The mast rises from a drone's frame, through the hub of a spinning display, to the top plate of its guard cage.

Heights are from the frame's upper face.
- Foot: it stands on the frame over a 10 mm hole, in a split block 18 mm high, which a screw clamps round it, with a 12 mm bore and a 3 mm cross pin at 8 mm.
- Top: a sleeve with a 12.05 mm bore, pinned across at 425.2 mm, parallel to the lower pin.
- The cage's plate lies from 434.2 to 436.2 mm, with a 12.4 mm opening.
- A 2 mm radio lead runs inside from end to end, past both pins.
- The pins must set the cage's height and angle.
- Load: about 20 N sideways at the cage's plate.
- Indoors; 5 a year.

The lead calls for a tube, and 12 x 1 mm is a stock size in 6061-T6. Its 10 mm bore leaves 3.5 mm on each side of a pin, enough for the 2 mm lead.

The side load bends the mast most where it leaves the block: 20 N x 416 mm = 8.3 N m. With a section modulus of 88 mm³ that is 95 MPa, about a third of yield. If the cage gives no help, the top leans some 13 mm. That is the price of a slim mast, and is to be tested.

The tube is sawn to 464 mm, so it ends 28 mm above the cage's plate. Both cross holes are drilled in one jig, 417.2 mm apart and parallel, because they decide how high and at what angle the cage sits. At 3.05 mm they are a little wider than the pins' holes in the block and the sleeve, which do the gripping.

The part in build123d (millimetres):

```python
"""Mast."""

from math import radians, sin, sqrt
from build123d import *

PLATE = 2
THICK_PLATE = 3
PIN_D = 3
EDGE = 177.5
CAGE_R = EDGE * sqrt(58 + 18 * sqrt(5)) / 4
POLE_R = EDGE / (2 * sin(radians(36)))
POLE_H = sqrt(CAGE_R**2 - POLE_R**2)
LUG_T = 6
BASE_Z = 28
CENTRE_Z = BASE_Z - LUG_T / 2 + POLE_H
TOP_Z = CENTRE_Z + POLE_H - LUG_T / 2 - PLATE
BEARING_W = 5
POLE_BEARING_W = 7
RECESS = 1  # how far a bearing stands out of its housing
HOUSING_LIP_T = 2
BASE_BEARING_W = 13
HOUSING_H, POLE_HOUSING_H, BASE_HOUSING_H = (width - RECESS + HOUSING_LIP_T for width in (BEARING_W, POLE_BEARING_W, BASE_BEARING_W))
MOTOR_DECK_Z, DECK_SPACER = 105, 35
MOTOR_DECK_TOP = MOTOR_DECK_Z + THICK_PLATE
DRIVE_DECK_Z = MOTOR_DECK_TOP + 2 * HOUSING_H + DECK_SPACER
DECK_TOP = DRIVE_DECK_Z + THICK_PLATE
POST_L = 124
SHELF_Z = DECK_TOP + POST_L
FRAME_Z, FRAME_T = SHELF_Z + PLATE + POST_L, 4
FRAME_TOP = FRAME_Z + FRAME_T
MAST_D, MAST_WALL, MAST_L = 12, 1, 464
MAST_PORT = MAST_D - 2 * MAST_WALL
CLAMP_PIN = 8
JOURNAL_SCREW = 9
MAST_PINS, MAST_PIN_HOLE = (CLAMP_PIN, TOP_Z - JOURNAL_SCREW - FRAME_TOP), PIN_D + 0.05  # cross pins clock the cage and set its height
UP = (Align.CENTER, Align.CENTER, Align.MIN)

with BuildPart() as mast:
    Cylinder(MAST_D / 2, MAST_L, align=UP)
    Hole(MAST_PORT / 2)
    with BuildSketch(Plane.XZ), Locations(*[(0, z) for z in MAST_PINS]):
        Circle(MAST_PIN_HOLE / 2)
    extrude(amount=MAST_D, both=True, mode=Mode.SUBTRACT)

result = mast.part
```
